Two bevel gears turn a servo drive through 90° at 1:1; this is the one on the motor's side. Positions are in mm along its axis, from the point where the axes cross.

- Mate: 20 teeth, module 3.75, 45° pitch cone, left-hand 35° spiral, 20° transverse pressure angle, small end at 26. Play in the mesh is 0.06.
- Shaft: 20.02 diameter, with a 6 x 6 x 16 key centred at 35.5 and standing 2.5 proud.
- Clamped between a 23 washer at 26 and a ball bearing's inner ring at 45, which is 35 inside and 46.8 outside.
- The fixed bearing carrier ends at 42.5; its bore there is 65.
- The gear goes in through an 82 bore.
- Torque is 48 Nm, and 96 Nm in a stop, reversing, at 3,000 rpm in grease.
- The shop cannot finish tooth flanks after hardening. It will make 400 a year.

In a stop the teeth carry 96 / 0.03175 = 3,020 N at their mean radius, in either direction. They need hard flanks that stay as cut, so the gear is 31CrMoV9, turned, milled on five axes and then nitrided, which needs no quench. Only the bore and back are ground afterwards.

The 20 teeth are right-hand, to suit the mate. Their gaps are widened by half the play asked for. Flanks are eased by up to 0.01 mm towards their ends, to keep contact central. Full tips would reach 80.3 mm; trimmed to 79 mm they pass the 82 mm bore with 1.5 mm all round.

A 45 mm hub stays within the bearing's inner ring. It is 3.5 mm long and holds the gear's back 1 mm clear of the fixed carrier.

The 20 mm bore is 0.02 mm tight on the shaft. The 2.8 mm deep keyway leaves 8.6 mm to the tooth roots.

CAD program (build123d, mm):

```python
"""Driving bevel."""

from math import acos, asin, atan, cos, log, pi, radians, sin, tan
from build123d import *

EDGE, ROOT = 0.5, 1
PRESSURE_ANGLE = radians(20)
BEVEL_MODULE, BEVEL_TEETH, CONE, SPIRAL, BEVEL_BACKLASH, CROWN = 3.75, 20, radians(45), radians(35), 0.06, 0.01
BEVEL_R = BEVEL_MODULE * BEVEL_TEETH / 2
BEVEL_D = 79
BEVEL_FRONT = 26
BEVEL_BACK = 45
BEVEL_HEEL = 4
BEVEL_BORE = 20
DRIVING_HUB = 45
BEVEL_KEY = (6, 6, 16, 3.5)
HUB_KEYWAY = 2.8


def inside(start, *steps):
    """The contour of a stepped bore, downward from z = start; each step is (diameter, the z where it ends, its lead-in if any)."""
    return stepped(start, steps, -1)


def stepped(start, steps, side):
    """Points as (diameter, z), with a chamfer on the ends and on each standing corner that has room for one."""
    points = []
    for k, (d, end, *lead) in enumerate(steps):
        room = lambda n: EDGE * (n in (-1, len(steps)) or side * (d - steps[n][0]) > 3 and start - end > 2)
        (wide, long), foot = lead[0] if lead else [room(k - 1)] * 2, room(k + 1)
        points += [(d - 2 * side * wide, start)] * bool(wide) + [(d, start - long), (d, end + foot)] + [(d - 2 * side * foot, end)] * bool(foot)
        start = end
    return points


def bevel_outside(hub):
    """Hub, back cone, tip land and face cone of a mitre blank."""
    tip, heel = BEVEL_MODULE * cos(CONE), BEVEL_HEEL
    face = 2 * (BEVEL_R + tip) / (BEVEL_R - tip)
    return [(hub, BEVEL_BACK), (hub, BEVEL_R + heel), (2 * (BEVEL_R - heel), BEVEL_R + heel),
            (BEVEL_D, 2 * BEVEL_R - BEVEL_D / 2), (BEVEL_D, BEVEL_D / face), (face * BEVEL_FRONT, BEVEL_FRONT)]


BEVEL_IN = inside(BEVEL_BACK, (BEVEL_BORE, BEVEL_FRONT))


def polar(r, angle):
    return r * cos(angle), r * sin(angle)


def turned(out, bore=None):
    bore = bore or [(0, out[0][1]), (0, out[-1][1])]
    with BuildSketch(Plane.XZ) as half:
        Polygon(*[(d / 2, z) for d, z in bore + out[::-1]], align=None)
    revolve(half.sketch, Axis.Z)


def round_shoulder(z):
    fillet(edges().filter_by(GeomType.CIRCLE).filter_by_position(Axis.Z, z - 0.1, z + 0.1).sort_by(SortBy.RADIUS)[0], ROOT)


def bevel_gap(z, hand):
    """The section at z of a gap between spherical involutes that follow a logarithmic spiral."""
    base, cone_length = asin(sin(CONE) * cos(PRESSURE_ANGLE)), BEVEL_R / sin(CONE)
    root, top = CONE - atan(1.25 * BEVEL_MODULE / cone_length), CONE + atan(1.3 * BEVEL_MODULE / cone_length)

    def involute(cone):
        roll = acos(min(1, cos(cone) / cos(base)))
        return roll / sin(base) - atan(tan(roll) / sin(base))

    def point(cone, side):
        along = 2 * (z * cos(CONE) / cos(cone) - BEVEL_FRONT) / (BEVEL_R - BEVEL_FRONT) - 1  # -1 at the toe, 1 at the heel
        half = pi / (2 * BEVEL_TEETH) + (BEVEL_BACKLASH / 4 + CROWN * along ** 2) / BEVEL_R + involute(cone) - involute(CONE)
        twist = hand * tan(SPIRAL) / sin(CONE) * log(z / cos(cone) / cone_length)
        return *polar(z * tan(cone), twist + side * half), z

    left, right = ([point(base + (top - base) * (k / 5) ** 1.5, side) for k in range(6)] for side in (1, -1))
    with BuildLine() as gap:
        Spline(*right)
        Line(right[-1], left[-1])
        Spline(*left[::-1])
        ThreePointArc(left[0], point(root, 0), right[0])
    return Face(gap.wire())


hub = DRIVING_HUB
hand = 1
first_gap = 0

with BuildPart() as gap:
    loft([bevel_gap(BEVEL_FRONT - 1 + 2.5 * k, hand) for k in range(8)])
with BuildPart() as bevel:
    turned(bevel_outside(hub), BEVEL_IN)
    round_shoulder(BEVEL_R + BEVEL_HEEL)
    with PolarLocations(0, BEVEL_TEETH, first_gap):
        add(gap.part, mode=Mode.SUBTRACT)
    Box(BEVEL_BORE / 2 + HUB_KEYWAY, BEVEL_KEY[0], BEVEL_BACK, align=(Align.MIN, Align.CENTER, Align.MIN), mode=Mode.SUBTRACT)

result = bevel.part
```
